- Shuts the mouth of a stator slot after winding, and keeps the slot's two coils apart; they may belong to different phases at 220 V.
- All radii are from the motor's axis. The mouth is 2.2 wide. Behind it the lips, covered by film, start at radius 18.6 and slope outwards by 10 degrees.
- The coils stand 1.6 apart at radius 19.6 and 2.1 apart at radius 24.9. Their undersides start at radius 19.6 and slope inwards by 15 degrees, towards the lips.
- In one slot a sensor sleeve, 2 diameter, lies at radius 24.2.
- The slot's film is 58 long.
- It goes in endwise; resin is then poured round it under vacuum.
- 200 °C, low outgassing. 3,600 a year.

One T-shaped strip can do both jobs. The foot shuts the mouth and the web stands between the coils. PTFE takes the heat and slides in easily. The section is the same all along, so it is cut to length from extruded profile, and etched for the resin.

The foot is 4.2 wide and laps each lip by 1 mm. Its underside slopes with the lips. It is 0.9 thick in the middle and thins to 0.35 at the edges, where the coils come closest.

The web is 1 thick, which leaves 0.3 on each side between the coils. It ends at radius 22.6, short of the sensor's sleeve by 0.6. Beyond it the coils stand about 2 mm apart and resin fills the gap. At 58 long, the wedge covers the film from end to end.

CAD program (CadQuery, mm):

```python
"""Slot wedge."""

import math
import cadquery as cq

SLOTS, STATOR_SHEETS, STATOR_SHEET_T = 12, 160, 0.35
STACK_L = STATOR_SHEETS * STATOR_SHEET_T  # the stator's pack is made up to this length by a sheet more or less
STATOR_ID = 34.8
TOOTH_W = 4.4
SHOE_U = 18.7
YOKE_U = 24.8
TIP = (18, 3.7)
LINER_T, LINER_OVERHANG = 0.25, 1  # the film: it lines the slot from tip to tip, and stands out of the stack at each end
WEDGE_W, WEDGE_EDGE, WEDGE_FOOT_T, WEDGE_WEB_T, WEDGE_WEB_R = 4.2, 0.35, 0.9, 1, 22.6


def polar(r, angle):
    return r * math.cos(math.radians(angle)), r * math.sin(math.radians(angle))


def turned(point, angle):
    c, s = polar(1, angle)
    return point[0] * c - point[1] * s, point[0] * s + point[1] * c


def slot_corners():
    """One stator slot about +x, from the bore round to the bore."""
    half_pitch = 180 / SLOTS
    side = [turned(p, -half_pitch) for p in (TIP, (SHOE_U, TOOTH_W / 2), (YOKE_U, TOOTH_W / 2))]
    side = [(STATOR_ID / 2 - 1, side[0][1]), *side]
    return [*side, (YOKE_U / polar(1, half_pitch)[0], 0), *[(x, -y) for x, y in reversed(side)]]


def liner_corners():
    """The liner's outer face, which lies on the slot's wall, from tooth tip to tooth tip."""
    return [cq.Vector(*p) for p in slot_corners()[1:-1]]


def wedge_corners():
    """A T about +x: its foot lies on the liner's lips and shuts the slot, and its web parts the two coils."""
    tip, root = liner_corners()[:2]
    lip = (root - tip).normalized()
    heel = tip + cq.Vector(-lip.y, lip.x) * LINER_T
    toe = heel + lip * ((-WEDGE_W / 2 - heel.y) / lip.y)
    side = [(heel.x, heel.y), (toe.x, toe.y), (toe.x + WEDGE_EDGE, toe.y), (heel.x + WEDGE_FOOT_T, -WEDGE_WEB_T / 2), (WEDGE_WEB_R, -WEDGE_WEB_T / 2)]
    return [*side, *[(x, -y) for x, y in reversed(side)]]


wedge = cq.Workplane("XY").polyline(wedge_corners()).close().extrude(STACK_L + 2 * LINER_OVERHANG)

result = wedge
```
